Air enters each digit of an exercise glove here: a tube arrives from behind and a bellows leaves in front. Both ends meet inside a holder that is 14 mm long, with a round eye of 8.2 mm in each end wall and an open window between. Datum is the middle of the holder, on the axis of the eyes, with y forward.

The bellows' neck is soft PVC with a polymeric plasticiser, 8 mm outside, 7 inside and 3.5 long, and reaches in from y = 7. It is bonded and pulls off with up to 16 N. The tube is silicone, 8 x 4 mm. It comes through the rear eye, whose wall ends at about y = -5.5, and is pushed on by hand.

Pressure runs from -0.8 to 1.5 bar, with a proof of 2. Keep the air way at least 2 mm wide. The piece is put in through an eye. 100,000 a year.

Two different joints have to fit in 14 mm, so I let the rear eye guide the tube and keep the barb wholly inside the window. The barb is 5 mm long, from y = -0.5 to -5.5, with a 4.4 mm stem and a 4.9 mm ridge that stretches the 4 mm tube.

In front, a 6.9 mm spigot backs the neck over its full 3.5 mm. It leaves 0.05 mm all round for adhesive and gives 76 mm2 of bond, or 0.2 MPa at 16 N. A 1 mm cone beyond it leads the neck on.

Between them the shank is 8 mm wide, so it passes the eye and its two ends stop the tube and the neck. A groove 1 mm wide is cut in it. The bore is 2.2 mm at the barb's tip and 2.4 mm at its root, to keep a wall of 0.9 mm at the tip and 1 mm in the stem, and opens to about 4.2 mm in front. ABS bonds to PVC, and a polymeric plasticiser hardly migrates into it, where a common one would crack it. The mould parts along the axis, with one stepped core pin.

The model, in build123d:

```python
"""Inlet nipple."""

from build123d import *

HOLDER_WALL = 1.5
BASE_L = 14
BELLOWS_WALL = 0.5
NECK_D, NECK_L, BOND_LINE = 8, 3.5, 0.05  # a plain neck, bonded over its whole length: 76 mm2 for 16 N at 1.5 bar
SPIGOT_D = NECK_D - 2 * (BELLOWS_WALL + BOND_LINE)
TIP_D, CONE_L = 5.8, 1                    # a spigot backs the neck in the eye, and its lead-in stands out of the holder
TUBE_BORE = 4
BARB_D, BARB_STEM, BARB_L, BARB_BORE = 4.9, 4.4, 5, 2.2          # for tube of 4 mm bore
NIPPLE_BORE, BEAD, GROOVE, GROOVE_D = 4.2, 1, 1, 6.4             # a nipple's beads are as wide as the neck; a fork holds it by the groove between
BARB_ROOT = HOLDER_WALL + BARB_L - BASE_L / 2      # the inlet barb lies in the base holder's window


def turned(outline):
    """A round piece about y from its half section (radius, y)."""
    with BuildPart() as piece:
        with BuildSketch():
            Polygon(*outline, align=None)
        revolve(axis=Axis.Y)
    return piece.part


def barb(root, way=1):
    """The outside of a barb, from its root to its tip."""
    return [(BARB_STEM / 2, root), (BARB_STEM / 2, root + way * BARB_L / 2), (BARB_D / 2, root + way * BARB_L / 2), (TUBE_BORE / 2, root + way * BARB_L)]


def spigot(root, way=1):
    """The outside of the end on which a bellows' neck is bonded, from the shoulder that stops it."""
    return [(SPIGOT_D / 2, root), (SPIGOT_D / 2, root + way * NECK_L), (TIP_D / 2, root + way * (NECK_L + CONE_L))]


def spigot_root(holder_length):
    return holder_length / 2 - NECK_L


def beaded(start, end):
    """The shank that lies in a holder's window. It passes the eyes, and its ends stop the necks and the tube."""
    outline = [(NECK_D / 2, start)]
    for n in reversed(range(int((end - start - BEAD) / (BEAD + GROOVE)))):
        y = end - (n + 1) * (BEAD + GROOVE)
        outline += [(NECK_D / 2, y), (GROOVE_D / 2, y), (GROOVE_D / 2, y + GROOVE), (NECK_D / 2, y + GROOVE)]
    return outline + [(NECK_D / 2, end)]


root, r = spigot_root(BASE_L), NIPPLE_BORE / 2

result = turned([(BARB_BORE / 2, BARB_ROOT - BARB_L), *barb(BARB_ROOT, -1)[::-1], *beaded(BARB_ROOT, root), *spigot(root),
               (r + 0.1, BASE_L / 2 + CONE_L), (r - 0.1, BARB_ROOT + 2), (BARB_BORE / 2 + 0.1, BARB_ROOT + 1)])
```
